The battery bay of our farm drone needs a lid that sheds rain and carries the satellite receiver. Heights count from the body's flat rim, which is 350 mm across.

A metal ring plate, 346 mm across, is bonded inside the lid at 3 to 4.5 mm; it bears on the seal and carries the hinge and latch. At the back, the hinge is 40 mm wide. At the front, a latch face 44 mm wide lies in the lid's skirt and slides 5 mm to the left, seen from the front. Both pass through the line of the skirt, and need it open from 169 mm outward. Inside them a plastic strip, rolled to 295 mm across, stands on the ring plate and is bonded to the lid's underside, about 20 mm above the rim. Water that enters beside the hinge and latch stays outside the strip and drains through slots in the plate.

The receiver, 50 mm across and 14 mm deep on a 2 mm pad, hangs under the middle. It needs a clear view of the sky and holds a compass. Battery leads arch up to 12 mm, as far out as radius 118. The lid opens by 110°, in sun and spray, up to 40 °C. 200 a year.

A metal lid would blind the receiver, so this one is plastic: ASA, formed with a 1.6 mm wall, routed and painted. ASA stands sunlight, and a forming tool suits 200 a year.

The shape is a low dome, 42 mm above the rim at the middle. Water runs off it, and the curve stiffens the thin sheet. The receiver's underside ends up about 24 mm above the rim, clear of the battery leads. Farther out, the dome stays high enough over the leads before it falls to the skirt.

The skirt follows the body's 350 mm edge and stops 1.4 mm above the rim, so the lid rests on its seal and not on its own edge.

Two notches are routed in the skirt. The rear one is 42 mm wide, 1 mm more than the hinge on each side. The front one is 51 mm: the 44 mm latch face, 5 mm of travel and 1 mm at each end. It therefore reaches farther to the left. Their corners have a 2 mm radius against cracking.

The model, in FreeCAD:

```python
"""Lid. Z = 0 lies 50 mm below the body's rim; the front faces -Y."""

import FreeCAD as App
import Part
from FreeCAD import Vector

SHELL_WALL = 1.6
RIM_R = 175
RIM_Z = 50
LID_Z, LID_SKIRT_Z, LID_NOTCH_Y = 51.4, 55, 169
LID_DOME = ((0, 92), (55, 90.5), (92, 86.5), (110, 81.5), (124, 77), (142, 73), (163, 66))
HINGE_W = 40
LATCH_W = 44
LATCH_TRAVEL = 5
LID_NOTCHES = [(-HINGE_W / 2 - 1, HINGE_W / 2 + 1, 1), (-LATCH_W / 2 - LATCH_TRAVEL - 1, LATCH_W / 2 + 1, -1)]  # from x, to x, rear or front
LID_NOTCH_CORNER = 2


def spline(spots, start, end):
    curve = Part.BSplineCurve()
    curve.interpolate(Points=spots, InitialTangent=start, FinalTangent=end)
    return curve.toShape()


def inset_line(line, inset, count):
    """The line that runs beside a spline, so far to its left."""
    if not inset:
        return line
    spots = []
    for k in range(count + 1):
        u = line.getParameterByLength(line.Length * (k / count))
        along = line.tangentAt(u)
        spots.append(line.valueAt(u) + Vector(0, -along.z, along.y) * inset)
    return spline(spots, line.tangentAt(line.FirstParameter), line.tangentAt(line.LastParameter))


def lid_dome(inset=0):
    # The profile lies towards +Y, so the seam falls in the rear notch
    spots = (*LID_DOME, (RIM_R - 0.3, LID_SKIRT_Z))
    top = spline([Vector(0, r, z) for r, z in spots], Vector(0, 1, 0), Vector(0, 0.2, -1))
    top = inset_line(top, -inset, 24)
    rest = Part.makePolygon([
        top.valueAt(top.LastParameter),
        Vector(0, RIM_R - inset, LID_Z),
        Vector(0, 0, LID_Z),
        top.valueAt(top.FirstParameter),
    ])
    profile = Part.Face(Part.Wire([top, *rest.Edges]))
    return profile.revolve(Vector(0, 0, 0), Vector(0, 0, 1), 360)


lid = lid_dome().cut(lid_dome(SHELL_WALL))
for start, end, side in LID_NOTCHES:
    notch = Part.makeBox(end - start, 20, 20, Vector(start, side * (LID_NOTCH_Y + 10) - 10, RIM_Z))
    corners = [e for e in notch.Edges if e.BoundBox.ZLength > 19]
    lid = lid.cut(notch.makeFillet(LID_NOTCH_CORNER, corners))

result = lid.removeSplitter()
Part.show(result)
```
